- Closes the back of a cart's electrical cabinet, which faces a machine tool and its coolant.
- Datum: the lower left M5 thread in the posts, seen from inside the cabinet. The others are 740 to the right and 433 up. The panel may reach from −15 to 767 across and from −23 to 454 up.
- Carries a 120 mm fan and a 120 mm air filter, each with a cover outside, on four M4 screws 105 apart. Air should sweep over the control box, and no finger may reach the blades.
- Also a mains inlet (body 27 × 31.5, two M3 screws 40 apart), a 16 mm signal socket and an M5 earth screw near the inlet.
- A control box stands 60 mm behind it.
- Forty needed yearly.

Everything that passes through the back goes into one flat sheet, so the cabinet needs no other opening there. It is 1.9 mm DC01, laser cut in one go and powder coated, with bare metal left at the earth screw. It measures 781 × 476, which leaves a narrow gap at the left, top and bottom; the right edge ends at its limit.

The fan sits high at (385, 262) and the filter low at (637, 102), so the air passes diagonally over the back of the control box. Each has eight slots of 88 × 6 instead of a round hole. They keep fingers out without a separate grille, and open about 42 cm² each.

The inlet and signal socket sit low on the left, 120 mm apart, where their plugs don't hang over the air openings. The inlet's cut-out is 27.5 × 32, half a millimetre over its body. The earth hole is 57 mm from its centre.

The model, in CadQuery:

```python
"""Rear panel."""

import cadquery as cq

CLEAR = {2.5: 2.9, 3: 3.4, 4: 4.5, 5: 5.5, 6: 6.6, 8: 9, 10: 11}
WIDTH = 950
FOOT_H = 90
SILL = 65
POST = 50
SHEET = 1.9
SEAM = 0.5  # gap above and below the panel
BASE_Z = FOOT_H + SILL
CASING_W = 168  # the casing on the cabinet's left end reaches so far; the panel starts 1 mm beyond it
BAND_Z = 632
POST_X = (SHEET + POST / 2, 183, WIDTH - SHEET - POST / 2)
PANEL_ROWS = (178, 611)
FAN_AT = (568, 440)
FAN_SCREWS = 105
FILTER_AT = (820, 280)
INLET_AT = (260, 240)
INLET_SCREWS = 40
LINK_AT = (380, 240)
EARTH_Z = 200
REAR_EARTH_X = 300


def panel_blank(left, right, low, high, screws):
    """A flat panel with its screw holes, in the cabinet's own widths and heights."""
    blank = cq.Workplane("XY").box(right - left, high - low, SHEET, centered=False).translate((left, low, 0))
    return blank.cut(cq.Workplane("XY").pushPoints(screws).circle(CLEAR[5] / 2).extrude(SHEET))


def vent_slots(at):
    return cq.Workplane("XY", origin=(*at, 0)).rarray(1, 11, 1, 8).slot2D(88, 6).extrude(SHEET)


def vent_screws(at):
    return (
        cq.Workplane("XY", origin=(*at, 0))
        .rarray(FAN_SCREWS, FAN_SCREWS, 2, 2)
        .circle(CLEAR[4] / 2)
        .extrude(SHEET)
    )


PANEL_SCREWS_X = [(x, z) for x in POST_X[1:] for z in PANEL_ROWS]


def make_rear_panel():
    """Fan, filter, mains inlet and the machine's socket.

    Seen from inside; x runs from the cabinet's left side and y from the floor, so the datum thread is at (183, 178). The outer face is z = 0.
    """
    panel = panel_blank(CASING_W + 1, WIDTH, BASE_Z + SEAM, BAND_Z - SEAM, PANEL_SCREWS_X)
    for at in (FAN_AT, FILTER_AT):
        panel = panel.cut(vent_slots(at)).cut(vent_screws(at))
    return (
        panel.cut(inlet_cutout(INLET_AT))
        .cut(cq.Workplane("XY").moveTo(REAR_EARTH_X, EARTH_Z).circle(CLEAR[5] / 2).extrude(SHEET))
        .cut(cq.Workplane("XY").moveTo(*LINK_AT).circle(8.1).extrude(SHEET))
    )


def inlet_cutout(at):
    plane = cq.Workplane("XY", origin=(*at, 0))
    opening = plane.rect(27.5, 32).extrude(SHEET).edges("|Z").fillet(2)  # IEC 60320 C14 with a fuse drawer
    screws = (
        cq.Workplane("XY", origin=(*at, 0))
        .rarray(INLET_SCREWS, 1, 2, 1)
        .circle(CLEAR[3] / 2)
        .extrude(SHEET)
    )
    return opening.union(screws)


result = make_rear_panel()
```
